Design the link that carries force from a cam piston to a clamp lever. Distances are from the piston's axis. The link slides in a 6 mm H7 bore from the cylinder wall at 20 mm to a slot at 66.5 mm.

At its inner end the piston first pushes with a 50 degree ramp, then locks with a 5 degree taper, both measured from its axis. Locked, the taper is 19.59 mm out at the link's centre line. At its outer end the lever's flat face is 70.0 mm out, and tilts by 5 degrees as the link moves in by 3.24 mm.

A hard stop sends 0.82 kN through it. Cylinder air at 6 bar must not escape into the slot; a 4 x 1 mm O-ring is available. The taper takes up only about 0.1 mm, so length counts. The link may turn in its bore. Quantity: 400 a year.

Because it may turn, every working face is round about the axis. The inner end has a small flat, then a cone that matches the 5 degree taper, then a steeper one for the ramp, with a 0.5 mm blend between them. The outer end is a dome of 20 mm radius, so the lever's tilting face never meets an edge.

The length is 50.37 mm. With a lock range of 0.1 mm, both ends are ground to length after hardening. The outside is ground to 5.96 mm, for 0.04 mm of play.

The O-ring groove starts 10 mm from the outer end, which keeps the ring inside the bore over the whole stroke. At its floor, 4.35 mm across, 0.82 kN gives 55 MPa. Stainless 420 hardens well enough for the cam contact.

CAD program (build123d, mm):

```python
"""Push rod."""

from math import hypot, radians, tan
from build123d import *

small_lead = 0.3
fork_t = 20
slot_z = 6.5
slot_floor = 66.5
pivot_y = 73.5
running = 0.04  # play of the ground rod in its H7 bore
swing = 5  # degrees that the lever tilts from locked to open
tail_l = 40
finger_corner_r = 2
cover_t = 3
piston_stroke = 4.6
piston_h = 10
land_h = 0.9
cam_d = 39.7
lock_angle = 5
ramp_angle = 50
rod_bore_d, rod_dome_r, rod_groove_at = 6, 20, 10
rod_flat_r, rod_face_r, rod_blend_r = 0.5, 2, 0.5
rod_d = rod_bore_d - running
piston_groove_w = 2
rod_groove_d = 4.35
rod_groove_w = 1.4
cover_z = fork_t - cover_t
floor_gap = pivot_y - slot_floor
tail_end = Vector(tail_l, finger_corner_r - floor_gap).rotate(Axis.Z, swing) + Vector(finger_corner_r, -finger_corner_r)
tail_y = pivot_y + tail_end.Y
lock_slope, ramp_slope = tan(radians(lock_angle)), tan(radians(ramp_angle))
piston_z = cover_z - piston_stroke - piston_h
cam_top = piston_h - land_h - piston_groove_w
rod_y = cam_d / 2 - (piston_z + cam_top - slot_z - rod_flat_r) * lock_slope
rod_l = tail_y - rod_y


def corners(sketch, x, y):
    """The sketch's corners at (x, y) and (x, -y)."""
    return [v for v in sketch.vertices() if hypot(v.X - x, abs(v.Y) - abs(y)) < 0.01]


def rod_profile():
    """Half section (radius, height); the piston's end lies at height 0."""
    r, dome_rim, groove_z = rod_d / 2, rod_d / 2 - small_lead, rod_l - rod_groove_at
    rim_z = rod_l - rod_dome_r + (rod_dome_r ** 2 - dome_rim ** 2) ** 0.5
    edge = (rod_face_r, (rod_face_r - rod_flat_r) * lock_slope)
    with BuildSketch() as profile:
        with BuildLine():
            Polyline((0, rod_l), (0, 0), (rod_flat_r, 0), edge, (r, edge[1] + (r - rod_face_r) * ramp_slope),
                     (r, groove_z - rod_groove_w), (rod_groove_d / 2, groove_z - rod_groove_w), (rod_groove_d / 2, groove_z), (r, groove_z),
                     (r, rim_z - small_lead), (dome_rim, rim_z))
            RadiusArc((dome_rim, rim_z), (0, rod_l), -rod_dome_r)
        make_face()
        fillet(corners(profile, *edge), rod_blend_r)
    return profile.sketch


with BuildPart() as rod:
    revolve(Plane.XZ * rod_profile(), Axis.Z)

result = rod.part
```
